At the mouth of a pallet bay stands the sender of a light barrier. Hand trucks pass close by. A post must stand in front to take the knocks, and carry a reset button.

Datum: the front of an upright sheet flange behind the post, on its line of 6.6 mm holes, at heights 115, 185, 1,080, 1,900 and 1,970 mm. Right is towards the pallets.
- The sender begins 55 mm behind the datum. It covers 20 to 65 mm to the right, up to 2,005 mm high.
- Pallets pass 75 mm to the right. The control panel's side is 88 mm to the left.
- An 8 mm foot plate, 120 mm wide, lies on the floor, centred 23 mm to the right.
- The reset button is a 22 mm type, pressed from the left, 860 mm high and 29.5 mm behind the datum. It needs 52 mm behind its face.
- A truck may lean on the post with 1 kN, up to 700 mm high.

Twenty a year.

The post has to be wider than the sender, yet narrow enough to miss the pallets, and open behind for the flange and the button's body. A folded channel gives all three: 90 mm wide, 55 mm deep, from 3 mm S235, painted.

Centred on its foot, it spans from 22 mm left of the hole line to 68 mm right. That covers the sender's 65 mm and leaves 7 mm to the pallets. Its sides end 52 mm behind the datum, just ahead of the sender. It rises from the foot plate to 2,035 mm, above the sender's top.

Five 6.6 mm holes match the flange. The worst knock falls midway between those at 185 and 1,080 mm: 1 kN × 895 / 4 = 224 N m. The channel's section modulus is 4,640 mm³, so this gives 48 MPa.

The left side has a 22.3 mm hole at 860 mm for the button, where a truck can't strike it.

The model, in CadQuery:

```python
"""Fender, lying on its front. x = 0 is its middle and +x its left side, y is the height above the floor, and z runs back from its front face, 3 ahead of the datum."""

import cadquery as cq

CLEAR = {4: 4.5, 5: 5.5, 6: 6.6, 8: 9, 10: 11, 12: 13.5, 14: 15.5, 16: 17.5}  # ISO 273
BUTTON_HOLE = 22.3
POST_FOOT = (120, 140, 8)
FENCE_MID_Z = 1080
FENDER, FENDER_X, FENDER_Y, FENDER_TOP, RESET_Z = (90, 55, 3), 228, -1450, 2035, 860
STAY_Z = (150, 1935)
STAY_SCREWS = 70
STAY_SCREW_X = 205


def bend_room(t):
    """What a right-angled bend takes of the outer size: the inner radius of 1.25 t, and t."""
    return 2.25 * t


def folded_channel(w, depth, t, y0, y1):
    """A sheet channel, w over its flanges, that runs along y and opens to +z."""
    outer = bend_room(t)
    inner = outer - t
    half = w / 2 - outer
    return (
        cq.Workplane("XZ", origin=(0, y0, 0))
        .moveTo(-w / 2, depth)
        .vLineTo(outer)
        .tangentArcPoint((outer, -outer))
        .hLineTo(half)
        .tangentArcPoint((outer, outer))
        .vLineTo(depth)
        .hLine(-t)
        .vLineTo(outer)
        .tangentArcPoint((-inner, -inner))
        .hLineTo(-half)
        .tangentArcPoint((-inner, inner))
        .vLineTo(depth)
        .close()
        .extrude(y0 - y1)
    )


STAY_HOLES = [(0, z + v) for z in STAY_Z for v in (-STAY_SCREWS / 2, STAY_SCREWS / 2)] + [(0, FENCE_MID_Z)]
RESET_Y = FENDER_Y + FENDER[1] / 2 + 5

w, depth, t = FENDER
stay_holes = (
    cq.Workplane("XY", origin=(FENDER_X - STAY_SCREW_X, 0, 0))
    .pushPoints(STAY_HOLES)
    .circle(CLEAR[6] / 2)
    .extrude(t)
)
button_hole = (
    cq.Workplane("YZ", origin=(w / 2 - t, RESET_Z, RESET_Y - FENDER_Y))
    .circle(BUTTON_HOLE / 2)
    .extrude(t)
)

result = folded_channel(w, depth, t, POST_FOOT[2], FENDER_TOP).cut(stay_holes).cut(button_hole)
```
